The blade shafts of a cable stripper end in a 30 mm thread, followed by a 25.01 mm seat for a 6205 bearing. The thread's end is too far back to locate the bearing. We need a part that does so, and that lets a fitter draw the bearing off on site with an ordinary claw puller, without pulling through its balls.

Take the thread's end as datum; its chamfer leaves a face 28 mm in diameter. The bearing's inner ring, 33.6 mm outside, starts 8 mm outboard. The last nut on the thread ends 5 mm inboard. In service a block with a 52 mm bore surrounds the part; it slides off before the puller goes on.

Pressing the bearing on or off takes about 18 N/mm² x 1,178 mm² x 0.15 = 3.2 kN. The part turns with the shaft at about 100 rpm. Make 1,000 a year.

An 8 mm long ring fills the space between the thread's end and the bearing. Towards the bearing it is 32 mm in diameter, so it touches only the inner ring, which is 33.6 mm outside.

For the puller I add a flange, 42 mm in diameter and 5 mm thick, at the thread's end. Claws fit into the 5 mm gap before the nut and catch 6 mm of flange beyond the thread. The pull then goes straight into the inner ring. The flange turns inside the block's 52 mm bore with 5 mm to spare.

The 25.1 mm bore slides over the bearing seat by hand. S235 will do: pressing the bearing on loads the contact with the thread's end by 3,200 N / 81 mm² = 40 N/mm², and pulling shears the flange's root by only 6 N/mm². The ring is turned and bored on the end of a tube, parted off, faced to length and blackened.

CAD program (build123d, mm):

```python
"""Shoulder ring. The bearing's abutment at a threaded end. A puller behind its flange draws the bearing off by the inner ring."""

from build123d import *

SMALL_CHAMFER = 0.5
HOUSING_Y = 235
BEARING_BORE = 25
BEARING_W = 15
SHOULDER_Y = HOUSING_Y - BEARING_W / 2
ARBOR_D = 30
RING_PLAY = 0.1
NECK_D = 32
PULLER_D, PULLER_T = 42, 5  # the shoulder ring's flange
STACK_END_Y = 219.5


def tube(outside, bore, length):
    with BuildPart(mode=Mode.PRIVATE) as solid:
        with BuildSketch():
            Circle(outside / 2)
            Circle(bore / 2, mode=Mode.SUBTRACT)
        extrude(amount=length)
    return solid.part


def loose_ring(outside, shaft_d, length):
    with BuildPart() as ring:
        add(tube(outside, shaft_d + RING_PLAY, length))
        chamfer(ring.edges().filter_by(GeomType.CIRCLE), SMALL_CHAMFER)
    return ring.part


with BuildPart() as ring:
    add(loose_ring(NECK_D, BEARING_BORE, SHOULDER_Y - STACK_END_Y))
    add(tube(PULLER_D, ARBOR_D, PULLER_T))
    chamfer(ring.edges().filter_by(GeomType.CIRCLE).group_by(SortBy.RADIUS)[-1], SMALL_CHAMFER)

result = ring.part
```
